This is the removable end of a horn's longest valve slide, and it needs about 530 mm of 12 mm air way between its two ends. The ends lie side by side, 18.5 mm apart, and point the same way. Take the point midway between them as datum. Each end enters a ring 6 mm deep that fits 13 mm tube. The slide's own 14 mm tubes run back from the ends, and another slide's tube begins 16.7 mm to the right. There is room 110 mm to the left, 95 mm forward and 78 mm back. A further layer of tubes lies 18.5 mm below. A pull ring with a 10 mm foot sits on the left end, centred 18 mm forward. The bow carries wet breath and is drawn by hand; 1,000 a year.

A plain U of 530 mm would reach about 260 mm forward, and there are only 95 mm. The bow therefore goes forward, sweeps left and back past the slide's own tubes, then returns between its outer limb and those tubes. Its centre line measures about 528 mm. All of it lies in one plane, which keeps it clear of the layer below.

It is one length of drawn C260 brass tube, 13 mm outside with a 0.5 mm wall, annealed, filled and bent. One piece has no joints inside the loop to leak or catch water. The smallest bend radius is 18 mm, about 1.4 tube diameters, which is why the tube is filled.

Both ends start straight. The left one stays straight for nearly 24 mm, enough for the ring and for the pull ring's foot, which ends at 23 mm. The inner limb passes about 5 mm from the slide's tube.

CAD program (FreeCAD, mm):

```python
"""Third F bow."""

from math import cos, tan
import FreeCAD as App
import Part
from FreeCAD import Vector

BORE, WALL = 12, 0.5
TUBE = BORE + 2 * WALL
LEG = 9.25  # half the distance between a valve slide's legs
F_BOW_3 = [(LEG, 0, 0), (LEG, 81, 0, 40), (-59, 78, 0, 0), (-96, -4, 0, 82), (-81, -64, 0, 22), (-6, -80, 0, 0),
           (-60, 50, 0, 23), (-20, 69, 0, 0), (-LEG, 26, 0, 18), (-LEG, 0, 0)]


def bends(rows):
    """Each bend of a centre line: where it starts, its middle and where it ends."""
    points = [Vector(*row[:3]) for row in rows]
    at = points[0]
    for row, before, corner, after in zip(rows[1:], points, points[1:], points[2:]):
        way_in, way_out = (corner - before).normalize(), (after - corner).normalize()
        half = way_in.getAngle(way_out) / 2
        reach = row[3] * tan(half) or (corner - at).Length
        start = corner - way_in * reach
        at = corner + way_out * reach
        middle = (start + at + corner * (2 * cos(half))) * (1 / (2 + 2 * cos(half)))
        yield start, middle, at


def course(rows):
    """A centre line of straights and arcs."""
    at = Vector(*rows[0])
    edges = []
    for start, middle, end in bends(rows):
        if (start - at).Length > 1e-4:
            edges.append(Part.LineSegment(at, start).toShape())
        edges.append(Part.Arc(start, middle, end).toShape())
        at = end
    edges.append(Part.LineSegment(at, Vector(*rows[-1][:3])).toShape())
    return Part.Wire(edges)


def rod(line, diameter):
    """A solid round rod along a centre line."""
    profile = Part.Wire(Part.Circle(Vector(*F_BOW_3[0]), Vector(0, 1, 0), diameter / 2).toShape())
    return line.makePipeShell([profile], True, False)


line = course(F_BOW_3)
result = rod(line, TUBE).cut(rod(line, BORE))
Part.show(result)
```
